The shin of an exoskeleton's wearer rests in a rigid aluminium shell, and needs cushioning from it. Some wearers have no feeling in their legs, so hard edges must not reach the skin.

- The shell's inside has a 26 mm wide flat front, running into bends of 43.5 mm radius on both sides. It ends about 53° round each bend.
- The shell is 3 mm thick, 124 mm tall in the middle and 88 mm at its side edges.
- Four rivet heads, 9 mm across and 1 mm high, stand on the inside of its flat front: 7 mm to either side of the middle, 35 mm above and below it.
- A 2 mm fabric cover lies between cushion and leg.
- The shin presses forward with up to 940 N: 100 N m of knee torque, 107 mm below the knee.
- It must come off for cleaning and fit either leg.
- 160 a year.

The edges decide the outline. The pad is 154 mm tall in the middle, reaching 10 mm above the shell and 20 mm below it. It runs about 39 mm past each side edge, so the leg meets foam before metal all round. Toward its ends it narrows to 110 mm.

It is 6 mm foam, laser-cut flat at about 179 × 154 mm. Foam this thin follows the 43.5 mm bends when it is pressed into the shell, so it needs no moulding tool. Both ends are alike, so one part fits either leg. It sits on self-adhesive hook tape and peels off for cleaning. Hooks don't hold in bare foam, so the sheet must be bought with loop fabric laminated to its back, 6 mm thick in all.

The shell backs roughly 95 × 119 mm of it, seen from the front. There 940 N gives about 0.08 MPa. The foam must be firm enough not to bottom out at that pressure, which a fitting test has to show. The test must cover the four rivet heads too: only 5 mm of the pad is left over them, close to the shin bone.

The part in FreeCAD (millimetres):

```python
"""Shin pad, drawn in place on the left leg: the origin is on the knee's axis, z is up and the wearer faces -y. The pad's middle lies at x = -85, and the shell's mid-height at z = -107."""

import math
import FreeCAD as App
import Part
from FreeCAD import Vector

SHIN_X, SHIN_HALF, SHIN_FRONT, SHIN_Z = -85, 58, -75, -107
SHIN_LINE = [(SHIN_X + 0.5, 60), (SHIN_X + SHIN_HALF, 60, 52), (SHIN_X + SHIN_HALF, SHIN_FRONT, 45), (SHIN_X - SHIN_HALF, SHIN_FRONT, 45), (SHIN_X - SHIN_HALF, 60, 52), (SHIN_X - 0.5, 60)]


def legs_of(corners):
    """The straights and arcs of a line through corners (u, v, radius): each as start, heading, length and signed radius (0 if straight)."""
    points, legs = [Vector(*c[:2]) for c in corners], []
    count, start = len(points), points[0]
    for k in range(1, count):
        here, before, after = points[k], points[k - 1], points[(k + 1) % count]
        heading, radius = (here - before).normalize(), sum(corners[k][2:])
        angle = math.atan2(heading.cross(after - here).z, heading.dot(after - here))
        setback = radius * math.tan(abs(angle) / 2)
        straight = (here - start).dot(heading) - setback
        assert straight > -1e-6, f"no room for the radius at {corners[k]}"
        if straight > 1e-6:
            legs.append((start, heading, straight, 0))
        if radius > 0:
            legs.append((here - heading * setback, heading, radius * abs(angle), math.copysign(radius, angle)))
        start = here + (after - here).normalize() * setback
    return legs


def along(legs, distance):
    """The point and heading at a distance along such a line."""
    for k, (start, heading, length, radius) in enumerate(legs):
        if distance <= length or k == len(legs) - 1:
            if not radius:
                return start + heading * distance, heading
            left, angle = Vector(-heading.y, heading.x, 0), distance / radius
            return start + (heading * math.sin(angle) + left * (1 - math.cos(angle))) * radius, heading * math.cos(angle) + left * math.sin(angle)
        distance -= length


class Band:
    """A strip, cut flat, that follows a line round the z axis. edges: (share of the line, low edge, high edge); lift: how far it lies to the line's left."""

    def __init__(self, corners, thickness, edges, lift=0):
        self.thickness = thickness
        self.legs = [(p + Vector(-h.y, h.x, 0) * lift, h, n * (1 - lift / r) if r else n, r and r - lift) for p, h, n, r in legs_of(corners)]
        self.length = sum(leg[2] for leg in self.legs)
        self.keys = [(share * self.length, low, high) for share, low, high in edges]
        self.start, self.end = self.keys[0][0], self.keys[-1][0]

    def edges(self, distance):
        """Both edges, on curves that pass through the given places without overshooting."""
        rates = [[(v - u) / (b[0] - a[0]) for u, v in zip(a[1:], b[1:])] for a, b in zip(self.keys, self.keys[1:])]
        slopes = [rates[0], *([2 * p * q / (p + q) if p * q > 0 else 0 for p, q in zip(a, b)] for a, b in zip(rates, rates[1:])), rates[-1]]
        k = sum(key[0] < distance for key in self.keys[1:-1])
        step = self.keys[k + 1][0] - self.keys[k][0]
        t = (distance - self.keys[k][0]) / step
        return [(1 - t) ** 2 * ((1 + 2 * t) * a + t * step * p) + t * t * ((3 - 2 * t) * b + (t - 1) * step * q) for a, b, p, q in zip(self.keys[k][1:], self.keys[k + 1][1:], slopes[k], slopes[k + 1])]

    def rails(self):
        """The strip's four long edges."""
        tightest = min(abs(leg[3]) for leg in self.legs if leg[3])
        count, sections = math.ceil((self.end - self.start) / min(3.5, 0.7 * math.sqrt(tightest))), []
        for k in range(count + 1):
            distance = self.start + (self.end - self.start) * k / count
            point, heading = along(self.legs, distance)
            low, high = (point + Vector(0, 0, level) for level in self.edges(distance))
            half = Vector(-heading.y, heading.x, 0) * (self.thickness / 2)
            sections.append([low - half, low + half, high + half, high - half])
        curves = []
        for points in zip(*sections):
            curve = Part.BSplineCurve()
            curve.interpolate(Points=list(points), Parameters=[float(k) for k in range(count + 1)])
            curves.append(curve)
        return curves


def ruled_face(a, b):
    """The face of straight lines between two rails, which share their knots."""
    surface = Part.BSplineSurface()
    surface.buildFromPolesMultsKnots([a.getPoles(), b.getPoles()], [2, 2], a.getMultiplicities(), [0.0, 1.0], a.getKnots(), False, False, 1, a.Degree)
    return surface.toShape()


SHIN_PAD_EDGES = [(0.27, SHIN_Z - 56, SHIN_Z + 54), (0.35, SHIN_Z - 82, SHIN_Z + 72), (0.65, SHIN_Z - 82, SHIN_Z + 72), (0.73, SHIN_Z - 56, SHIN_Z + 54)]
SHIN_PAD = Band(SHIN_LINE, 6, SHIN_PAD_EDGES, lift=-4.5)

rails = SHIN_PAD.rails()
sides = [ruled_face(rails[k - 1], rails[k]) for k in range(4)]
ends = []
for corners in ([rail.StartPoint for rail in rails], [rail.EndPoint for rail in rails]):
    ends.append(Part.Face(Part.makePolygon(corners + corners[:1])))

result = Part.Solid(Part.Shell(sides + ends))
Part.show(result)
```
